Cables and an air hose run along the back of a robot's forearm, over windows with cast edges. This part carries the bundle clear of them.

- Seat: a machined pad, about 55 mm along the arm and 72 mm across, with two M6 threads 44 mm apart across the arm. The datum is the midpoint between the threads, on the pad's face.
- Bundle: a 26 mm conduit with two thinner lines, running along the arm. It is tied down 48 mm forward of the datum by a cable tie 7.6 mm wide and 1.8 mm thick, whose two legs stand about 46 mm apart across the arm.
- The bundle must stay at least 50 mm above the pad.
- Load: about 50 N in any direction, acting 82 mm above the pad, as the arm speeds up and stops.
- The screws must be reachable from straight above.
- Indoor use, with dust. We need 600 a year.

Support has to stand forward of the screws yet leave them open from above, which suggests a Z. Its foot lies on the pad, its web rises 16 mm ahead of the screw line, and its top leaf runs forward over the tie point.

It is laser cut from 3 mm S235, bent twice to a 3 mm inside radius and powder coated. The top stands 59 mm above the pad. Two slots of 12 x 4 mm, 48 mm apart, pass the tie's legs, and 6 mm of metal remains outside each slot.

The width of 64 mm fits the pad. The weakest section crosses the two 6.6 mm screw holes: the load acts 48 mm ahead of them and 82 mm up, so its lever is at most 95 mm, and 50 N x 95 mm = 4,750 N·mm on 76 mm³ gives 63 MPa, well below yield.

CAD program (build123d, mm):

```python
"""Harness bracket."""

from build123d import *

CLEAR = {3: 3.4, 4: 4.5, 5: 5.5, 6: 6.6, 8: 9, 10: 11, 12: 13.5, 16: 17.5, 20: 22}
TIE_SPAN = 48
PAD_SPAN = 44


def pad_holes(x, z=0):
    return [(x, z - PAD_SPAN / 2), (x, z + PAD_SPAN / 2)]


BRACKET_T, BRACKET_BEND, BRACKET_W, BRACKET_H, BRACKET_X = 3, 3, 64, 56, (-14, 16, 66)
TIE_X, TIE_SLOT = 48, (12, 4)

(heel, web, toe), t = BRACKET_X, BRACKET_T
with BuildPart() as bracket:
    with BuildSketch(Plane.XZ) as profile:
        Polygon((heel, 0), (web + t, 0), (web + t, BRACKET_H), (toe, BRACKET_H), (toe, BRACKET_H + t), (web, BRACKET_H + t), (web, t), (heel, t), align=None)
        for corner, radius in (((web, t), 0), ((web + t, BRACKET_H), 0), ((web + t, 0), t), ((web, BRACKET_H + t), t)):
            fillet(profile.vertices().sort_by_distance(corner)[0], BRACKET_BEND + radius)
    extrude(amount=BRACKET_W / 2, both=True)
    with BuildSketch():
        with Locations(*pad_holes(0)):
            Circle(CLEAR[6] / 2)
        with Locations((TIE_X, -TIE_SPAN / 2), (TIE_X, TIE_SPAN / 2)):
            SlotOverall(*TIE_SLOT)
    extrude(amount=BRACKET_H + t, mode=Mode.SUBTRACT)

result = bracket.part
```
